- This is the back half of a toy robot's head. It closes the head round the neck and carries the loudspeaker.
- Datum: the seam plane, with depth measured backward; x from the middle, z above the floor.
- Front half: its half width at the seam is 15.9 at z 180, 23.2 at z 212.5 and 18 at z 220. Round pods, 25.5 across, stand out to x 25.5 round the ears' axis, and a crest 2 high tops it at z 230. Its 4.4 mm posts at (±16.3, 212.3) stand 0.8 past the seam and take 2.2 mm tapping screws from behind.
- Neck, fixed: 13 wide and 5.5 deep. Above z 180.15 a flange widens it to 17 by 7.5. The torso's top lies at z 178 out to x 13.7, and rises from there to z 183.4 at x 21.
- Two ear discs, 14 across, on an axis along x at z 197. Each has a brim 16.4 across, from x 22.2 to 23.4, to be trapped in the seam.
- Loudspeaker: 28 across, 5 deep, at z 195.5, facing back.
- The box leaves 45 mm behind the seam.
- 100,000 a year; knocks and drops in play.

A shell of this shape at 100,000 a year is a moulding. ABS takes the knocks, with 1.2 mm walls and stouter edges.

The head must grip the neck without a fastener there. The floor is 1.6 mm thick, with a notch 13.2 wide and 5.6 deep, and sits under the neck's flange. Closing the halves locks it.

The loudspeaker rests on a ring 14.5 mm behind the seam, between three pegs that centre it, and is glued there. Behind it are 21 holes of about 2 mm: one in the middle, then rings of 8 and 12.

The screw heads sink into 4.8 mm wells and bear 2.6 mm from the seam. Sockets 0.8 deep round the front's posts line up the halves. Round pods at the sides hold the ear discs, and a rib backs each brim. The brim ends at x 23.4, so the pod's end wall is 1.9 mm thick round the disc, which brings its inside to x 23.5 and leaves the brim 0.1 mm. A wall of 1.3 mm would begin at 24.1, and the disc could slide out by 0.7 mm and rattle. The front half's pods need the same, and its designer is asked to bring the inside of their end walls to x 23.5 too.

The helmet's tail and crest reach about 35 mm back, inside the 45 allowed. All features draw along one direction.

The part in CadQuery (millimetres):

```python
"""Helmet rear, drawn lying on its seam: u (x) runs across, v (y) is the height above the floor, the brief's z, and w (z) is the depth behind the seam."""

import math
import cadquery as cq

NECK_Z = 178
WALL = 1.2
STOUT = 1.6
GROOVE_DEEP = 0.25
GROOVE_WIDE = 0.7
DRAFT, RIB_DRAFT, SEAM_DRAFT = 1.2, 0.6, 2
SLIP = 0.2
TOP = 40  # above every shell
CLEAR_D = 2.5
POST_D, WELL_D, BOSS_D = 4.4, 4.8, 7.4
SPIGOT, SEAT = 0.8, 2.6  # a post enters the boss opposite by SPIGOT; the head bears SEAT from the seam
S = "smooth"  # marks a point of an outline that a curve runs through; the others are corners


def both(half):
    """A symmetrical outline from its right half."""
    return (*half, *((-p[0], *p[1:]) for p in half[::-1] if p[0]))


SKULL = ((174, 15, 15, 2.6), (180, 18.5, 19, 2.7), (187, 20.6, 21.5, 2.7), (197, 21.4, 22.5, 2.7),
         (206, 21.2, 22, 2.6), (212, 19.5, 20, 2.4), (216, 16.5, 16, 2.3))
CAP = ((198, 21.5, 15, 2.2), (203, 22.2, 20.5, 2.2), (208, 22.8, 28, 1.75), (212.5, 23.2, 33.5, 1.55),
       (216, 21.6, 30.5, 1.65), (220, 18, 24.5, 1.8), (224, 13.5, 17.5, 2), (226.8, 8, 9.5, 2), (228, 2.2, 2.5, 2))
CAP_EDGE = both(((0, 204.5), (14, 205.5, S), (27, 210.5), (27, 234)))
CREST = both(((6, 211.3), (9.8, 216, S), (12.5, 221, S), (13.8, 226), (14, 233)))
CREST_PANEL = both(((4.5, 216.8), (8.2, 221, S), (10.2, 227), (10.5, 234)))
CREST_HIGH = 2
JAW = both(((13.5, NECK_Z + 0.2), (21.5, 184.2), (26, 184.2), (26, 220)))
EAR_Z = 197
EAR_D = 14
POD_D = 25.5
POD_X = 25.6
HEAD_SCREWS = ((16.3, 212.3),)
SPEAKER_Z, SPEAKER_SEAT, GRILLE, GRILLE_D = 195.5, 14.5, ((0, 1), (4.6, 8), (9, 12)), 2
HELMET_LINE = ((21.5, 203), (17, 200.4, S), (11.6, 199.6))
NECK_HALF = 6.5
NECK_DEEP = 5.5


def upright(rows):
    """Rungs from rows (v, half width, depth, fullness)."""
    return tuple((-half, v, half, v, depth, full) for v, half, depth, full in rows)


def running(steps):
    """The running totals of steps, from 0."""
    marks = [0]
    for step in steps:
        marks.append(marks[-1] + step)
    return marks


def span(marks, s):
    """The index of the span between marks that s lies in."""
    return min(sum(mark <= s for mark in marks), len(marks) - 1) - 1


def even(rungs, count):
    """Rungs at even steps, on curves that pass through the given ones and never overshoot them."""
    steps = [math.dist(a[:5], b[:5]) for a, b in zip(rungs, rungs[1:])]
    rates = [[(q - p) / h for p, q in zip(a, b)] for a, b, h in zip(rungs, rungs[1:], steps)]
    slopes = [rates[0], *([2 * p * q / (p + q) if p * q > 0 else 0 for p, q in zip(a, b)] for a, b in zip(rates, rates[1:])), rates[-1]]
    marks, out = running(steps), []
    for i in range(count):
        s = i * marks[-1] / (count - 1)
        k = span(marks, s)
        t, h = (s - marks[k]) / steps[k], steps[k]
        out.append([(1 + 2 * t) * (1 - t) ** 2 * a + t * (1 - t) ** 2 * h * p + t * t * (3 - 2 * t) * b + t * t * (t - 1) * h * q
                    for a, b, p, q in zip(rungs[k], rungs[k + 1], slopes[k], slopes[k + 1])])
    return out


def arch(rung, slope, count=16):
    """Even points on the arch over a rung, and its two end directions. Its sides lean in by slope."""
    u0, v0, u1, v1, high, full = rung
    half = math.hypot(u1 - u0, v1 - v0) / 2
    lean = min(slope * high, 0.5 * half)
    turns = [k * math.pi / 200 for k in range(201)]
    rise = [math.sin(t) ** (2 / full) if 0 < k < 200 else 0 for k, t in enumerate(turns)]
    fine = [(-(half - lean * r) * math.copysign(abs(math.cos(t)) ** (2 / full), math.cos(t)), high * r) for t, r in zip(turns, rise)]
    run = running(map(math.dist, fine, fine[1:]))
    middle, along, points = cq.Vector(u0 + u1, v0 + v1, 0) * 0.5, cq.Vector(u1 - u0, v1 - v0, 0).normalized(), []
    for k in range(count + 1):
        s = run[-1] * k / count
        i = span(run, s)
        a, w = (p + (q - p) * (s - run[i]) / (run[i + 1] - run[i]) for p, q in zip(fine[i], fine[i + 1]))
        points.append(middle + along * a + cq.Vector(0, 0, w))
    tilt = max(lean / high, 0.8 * (points[1] - points[0]).dot(along) / points[1].z * (full < 1.9))
    return points, [cq.Vector(along.x * tilt, along.y * tilt, way).normalized() for way in (1, -1)]


def hump(rungs, grow=0.0, count=22):
    """A smooth solid on the parting plane, lofted through arches over rungs (u0, v0, u1, v1, height, fullness).
    Fullness 2 is an ellipse, 1.5 pointed, 4 nearly square. grow moves its surface outward."""
    rungs = even(rungs, count)
    near = [(max(i - 1, 0), min(i + 1, count - 1)) for i in range(count)]
    arches = []
    for rung, (i, k) in zip(rungs, near):
        along = cq.Vector(rung[2] - rung[0], rung[3] - rung[1], 0).normalized()
        rims = [cq.Vector(rungs[k][e] - rungs[i][e], rungs[k][e + 1] - rungs[i][e + 1], 0).normalized() for e in (0, 2)]
        arches.append(arch(rung, math.tan(math.radians(SEAM_DRAFT)) / max(min(abs(along.cross(r).z) for r in rims), 0.25)))
    wires, last = [], len(arches[0][0]) - 1
    for n, ((points, ways), (i, k)) in enumerate(zip(arches, near)):
        rounds = [ways[0], *(b - a for a, b in zip(points, points[2:])), ways[1]]
        normals = [r.cross(b - a).normalized() for r, a, b in zip(rounds, arches[i][0], arches[k][0])]
        moved = [p + d * (math.copysign(1, normals[last // 2].z) * grow) for p, d in zip(points, normals)]
        moved[0], moved[-1] = (cq.Vector(p.x, p.y, 0) for p in (moved[0], moved[-1]))
        if n in (0, count - 1):  # the two ends stay flat
            square = (points[-1] - points[0]).cross(cq.Vector(0, 0, 1)).normalized()
            level = sum(p.dot(square) for p in moved) / len(moved)
            moved = [p + square * (level - p.dot(square)) for p in moved]
        ends = [ways[0] * (moved[1] - moved[0]).Length, ways[1] * (moved[-1] - moved[-2]).Length]
        edge = cq.Edge.makeSpline(moved, tangents=ends, parameters=list(range(last + 1)), scale=False)
        wires.append(cq.Wire.assembleEdges([edge]))
    top = next(f for f in cq.Solid.makeLoft(wires).Faces() if f.geomType() != "PLANE")
    borders = sorted(top.Edges(), key=lambda e: e.positionAt(0.5).z)
    chords = [cq.Edge.makeLine(e.startPoint(), e.endPoint()) for e in borders[2:]]
    outlines = [*([e, chord] for e, chord in zip(borders[2:], chords)), [*borders[:2], *chords]]
    flats = [cq.Face.makeFromWires(cq.Wire.assembleEdges(edges)) for edges in outlines]
    return cq.Solid.makeSolid(cq.Shell.makeShell([top, *flats])).fix()


def rectangle(u0, u1, v0, v1):
    return (u0, v0), (u1, v0), (u1, v1), (u0, v1)


def loop(outline, w, grow=0.0):
    """The closed wire of an outline at height w, moved outward by grow."""
    flat = [cq.Vector(p[0], p[1], w) for p in outline]
    turn = math.copysign(1, sum(a.cross(b).z for a, b in zip(flat, flat[1:] + flat[:1])))
    out = [(b - a).normalized().cross(cq.Vector(0, 0, turn)) for a, b in zip(flat, flat[1:] + flat[:1])]
    points = [p + (out[k - 1] + out[k]) * (grow / (1 + out[k - 1].dot(out[k]))) for k, p in enumerate(flat)]
    corners, edges = [k for k, p in enumerate(outline) if len(p) == 2], []
    for a, b in zip(corners, corners[1:] + [corners[0] + len(flat)]):
        run = [k % len(flat) for k in range(a, b + 1)]
        marks = running((flat[j] - flat[i]).Length for i, j in zip(run, run[1:]))
        edges.append(cq.Edge.makeSpline([points[k] for k in run], parameters=marks) if b - a > 1 else cq.Edge.makeLine(points[run[0]], points[run[1]]))
    return cq.Wire.assembleEdges(edges)


def prism(outline, w0=-1.0, w1=TOP, draft=DRAFT, grow=0.0, true=None):
    """An outline drawn out from w0 to w1. It narrows upward by draft, and has its true size at w0 or at true."""
    slope, true = math.tan(math.radians(draft)), max(w0, 0) if true is None else true
    return cq.Solid.makeLoft([loop(outline, w, grow - slope * (w - true)) for w in (w0, w1)], True)


def cone(at, d, w0, w1=TOP, draft=RIB_DRAFT):
    """A round boss or hole, d across at w0, that widens upward by draft."""
    base, top = cq.Vector(*at, w0), d / 2 + (w1 - w0) * math.tan(math.radians(draft))
    up = cq.Vector(0, 0, 1)
    return cq.Solid.makeCone(d / 2, top, w1 - w0, base, up) if draft else cq.Solid.makeCylinder(d / 2, w1 - w0, base, up)


def rib(u0, u1, v0, v1, w0=-1.0):
    """A rib that stands from a shell's wall down to w0."""
    return prism(rectangle(u0, u1, v0, v1), w0, TOP, -RIB_DRAFT)


def cross_hole(v, d, u0, u1, w=0.0):
    """A round seat along u."""
    return cq.Workplane(cq.Plane((u0, v, w), (0, 0, -1), (1, 0, 0))).circle(d / 2).extrude(u1 - u0).val()


def panel(rungs, outline, high):
    """A raised panel on a hump."""
    return hump(rungs, high).intersect(prism(outline)).clean()


def groove(rungs, line):
    """What a panel line takes out of a hump."""
    flat = [cq.Vector(p[0], p[1], 0) for p in line]
    side = [(flat[min(k + 1, len(flat) - 1)] - flat[max(k - 1, 0)]).normalized().cross(cq.Vector(0, 0, GROOVE_WIDE / 2)) for k in range(len(flat))]
    banks = [[((p + s * way).x, (p + s * way).y, *given[2:]) for p, s, given in zip(flat, side, line)] for way in (1, -1)]
    return prism((*banks[0], *banks[1][::-1]), draft=-RIB_DRAFT, true=10).cut(hump(rungs, -GROOVE_DEEP)).clean()


def pair(solid):
    return [solid, solid.mirror("YZ")]


def pairs(*places):
    return [(side * u, v) for u, v in places for side in (1, -1)]


def turned_about_u(profile, v, angle=180):
    """The upper half of a body of revolution along u, or a sector of it, from points (u, radius)."""
    face = cq.Face.makeFromWires(loop(tuple((p[0], v + p[1], *p[2:]) for p in profile), 0))
    return cq.Solid.revolve(face, angle, cq.Vector(0, v, 0), cq.Vector(1, v, 0))


def helmet_skin():
    skull, cap, r = upright(SKULL), upright(CAP), POD_D / 2
    crest = panel(cap, CREST, CREST_HIGH).cut(prism(CREST_PANEL, draft=-DRAFT).cut(hump(cap, CREST_HIGH - 0.5)).clean())
    ear_pod = turned_about_u(((14, 0), (POD_X + 0.5, 0), (POD_X - 0.2, r - 4), (POD_X - 1.3, r - 1.5, S), (POD_X - 4, r), (14, r)), EAR_Z)
    skin = (
        hump(skull).intersect(prism(JAW)).clean()
        .fuse(hump(cap).intersect(prism(CAP_EDGE)).clean())
        .fuse(crest)
        .fuse(*pair(ear_pod))
    )
    holes = [(radius * math.sin(math.tau * k / count), SPEAKER_Z + radius * math.cos(math.tau * k / count)) for radius, count in GRILLE for k in range(count)]
    skin = skin.cut(*(cone(at, GRILLE_D - 0.1, SPEAKER_SEAT + 1) for at in holes))
    skin = skin.cut(groove(skull, ((0, NECK_Z + 1.5), (0, SPEAKER_Z - 11))), *pair(groove(skull, HELMET_LINE).cut(ear_pod).clean()))
    # wells for the screws' heads, and clearance holes
    skin = skin.cut(*(cone(at, WELL_D, SEAT) for at in pairs(*HEAD_SCREWS)))
    return skin.cut(*(cone(at, CLEAR_D, -1, SEAT + 1, 0) for at in pairs(*HEAD_SCREWS)))


def helmet_room():
    skull, cap, r = upright(SKULL), upright(CAP), POD_D / 2 - WALL
    ear_room = turned_about_u(((13, 0), (POD_X - 1.4, 0), (POD_X - 2.1, r - 3), (POD_X - 2.4, r - 1.1), (POD_X - 4.3, r), (13, r)), EAR_Z)  # the end wall stays thick, to keep the ear's brim from sliding out
    room = (
        hump(skull, -WALL).intersect(prism(JAW, grow=-STOUT)).clean()
        .fuse(hump(cap, -WALL).intersect(prism(CAP_EDGE, grow=-STOUT)).clean())
        .fuse(hump(cap, CREST_HIGH - 0.5 - WALL).intersect(prism(CREST, grow=-STOUT - 0.6)).clean())
        .fuse(*pair(ear_room))
        .cut(*pair(rib(POD_X - 4.8, POD_X - 3.5, EAR_Z - 3, EAR_Z + 3)))  # backs the ear's brim
        .fuse(*pair(cross_hole(EAR_Z, EAR_D + SLIP, POD_X - 3, POD_X + 3)))
        .fuse(prism(rectangle(-NECK_HALF, NECK_HALF, NECK_Z - 1, NECK_Z + 3), -1, NECK_DEEP + 0.1, grow=0.1))
    )
    # the speaker's seat, and three pegs round its rim
    room = room.cut(cone((0, SPEAKER_Z), 29.2, SPEAKER_SEAT, draft=DRAFT).cut(cone((0, SPEAKER_Z), 26.5, SPEAKER_SEAT - 1, draft=-DRAFT)).clean())
    room = room.cut(*(cone((15.2 * math.sin(math.radians(a)), SPEAKER_Z + 15.2 * math.cos(math.radians(a))), 2.1, SPEAKER_SEAT - 2.5, draft=DRAFT) for a in (0, 110, 250)))
    # bosses round the wells, with sockets for the posts
    return room.cut(*(cone(at, BOSS_D, -1).cut(cone(at, POST_D + SLIP, -2, SPIGOT, 0)).clean() for at in pairs(*HEAD_SCREWS)))


skin = helmet_skin()
room = helmet_room()

result = cq.Workplane(obj=skin.cut(room))
```
